- Holds 3.6 litres of petrol, plus air space, in the middle of a small aircraft's pod.
- Datum: centre of the front frame's opening, on that frame's rear face. Axes run aft, left and up.
- Two frames, 5 mm thick with 240 mm between them, support the tank. Each has an opening 96.4 × 64.4 mm with 10 mm corners. They close onto it from the ends.
- Room from the datum: 80 mm to each side, 69 up, 64 down, 40 forward. A parachute bag starts 256 mm aft.
- Filler bung: 24 mm hole, on top, 46 aft.
- Outlet bung: 10 mm hole, facing forward through the front opening, 30 left and 15 down.
- Launch: 7 g, pushing the fuel aft.
- −20 to +45 °C; 300 a year.

Petrol and 300 pieces a year point to rotomoulded HDPE. It makes a seamless hollow body in a simple mould, where a blow-moulding tool would cost more than this number can repay. Plain HDPE lets some petrol vapour through, so the bay must be aired.

The body is 150 × 232 × 122 mm with a 2.5 mm wall and holds about 3.9 litres brimful, which leaves the air space. Its edges have a 20 mm radius, so the powder builds an even wall.

A 94 × 62 mm spigot, 16 mm long, stands out at each end and sits in the frame's opening, so the tank needs no straps. At 7 g the fuel pushes with 2.7 × 7 × 9.81 = 185 N. A flat band round the rear spigot passes that to the frame through a strip of foam, over a width of 7 to 9 mm.

The body is 8 mm shorter than the space between the frames, and the spigots are 2.4 mm smaller than their openings, because the tank grows. Rotomoulding holds about ±1%, or 2.3 mm on the length. Warming from 20 to 45 °C adds 232 × 0.00015 × 25 = 0.9 mm, and petrol swells HDPE by roughly another 1%. So the body can grow by 5.5 mm, to 237.5 mm, and the spigots to 96.2 × 63.5 mm, which still fit. A body with only 0.2 mm of play would end up 5.5 mm too long.

Strips of nitrile foam round both spigots fill the gap between the body and each frame. It is 4 mm at the nominal size and 2.8 to 5.2 mm within the moulding's tolerance, so the strips are chosen to suit each tank. Warmth and petrol then squeeze each strip by up to 1.6 mm.

The height makes up for the short body. At 118 mm high the tank would hold about 3.75 litres brimful, or 3.64 if moulded 1% small, while 3.6 litres of petrol swell to 3.69 between 20 and 45 °C. At 122 mm, a tank moulded 1% small still holds 3.77 litres. The body reaches 61 mm up and down from the datum, or 62.5 mm when fully grown, within the 64 mm of room below.

The two bung holes are drilled after moulding, the outlet in the front spigot's end.

CAD program (build123d, mm):

```python
"""Fuel tank. The origin is its centre, 120 mm aft of the brief's datum; x runs left, y aft, z up."""

from build123d import *

MAIN_FRAME_Y = 696
REAR_FRAME_Y = 941
FRAME_T = 5
# The body ends 4 mm short of each frame: room to grow, filled by foam strips round the spigots
TANK, TANK_Z, TANK_SPIGOT, TANK_WALL, FILLER_Y = (150, REAR_FRAME_Y - FRAME_T - MAIN_FRAME_Y - 8, 122), 7, (94, 62), 2.5, 742  # 3.9 litres
FUEL_OUTLET = (30, -8)
FAR = 2500


def room(x=(-FAR, FAR), y=(-FAR, FAR), z=(-FAR, FAR)):
    return Solid.make_box(x[1] - x[0], y[1] - y[0], z[1] - z[0], Plane((x[0], y[0], z[0])))


def seat(point, out):
    return Plane(point, z_dir=out).location


def tank_body(inset=0):
    with BuildPart() as body:
        Box(*(size - 2 * inset for size in TANK))
        fillet(body.edges(), 20 - inset)
        with BuildPart() as spigots:
            Box(TANK_SPIGOT[0] - 2 * inset, TANK[1] + 32 - 2 * inset, TANK_SPIGOT[1] - 2 * inset)
            fillet(spigots.edges(), 10 - inset)
        if inset:
            fillet([edge for face in body.faces() for wire in face.inner_wires() for edge in wire.edges()], inset)
    return body.part


TANK_Y = (MAIN_FRAME_Y + REAR_FRAME_Y - FRAME_T) / 2
TANK_PORTS = [(24, seat((0, FILLER_Y - TANK_Y, TANK[2] / 2), (0, 0, 1))), (10, seat((FUEL_OUTLET[0], -TANK[1] / 2 - 16, FUEL_OUTLET[1] - TANK_Z), (0, -1, 0)))]
outer = tank_body()
inner = tank_body(TANK_WALL)
keep = room()
cuts = ()
plane = Plane.XY
holes = [(d, [at]) for d, at in TANK_PORTS]

with BuildPart() as piece:
    add(outer & keep)
    add(inner, mode=Mode.SUBTRACT)
    for cut in cuts:
        extrude(plane * cut, amount=300, both=True, mode=Mode.SUBTRACT)
    for d, seats in holes:
        with Locations(*seats):
            Cylinder(d / 2, 24, mode=Mode.SUBTRACT)

result = piece.part
```
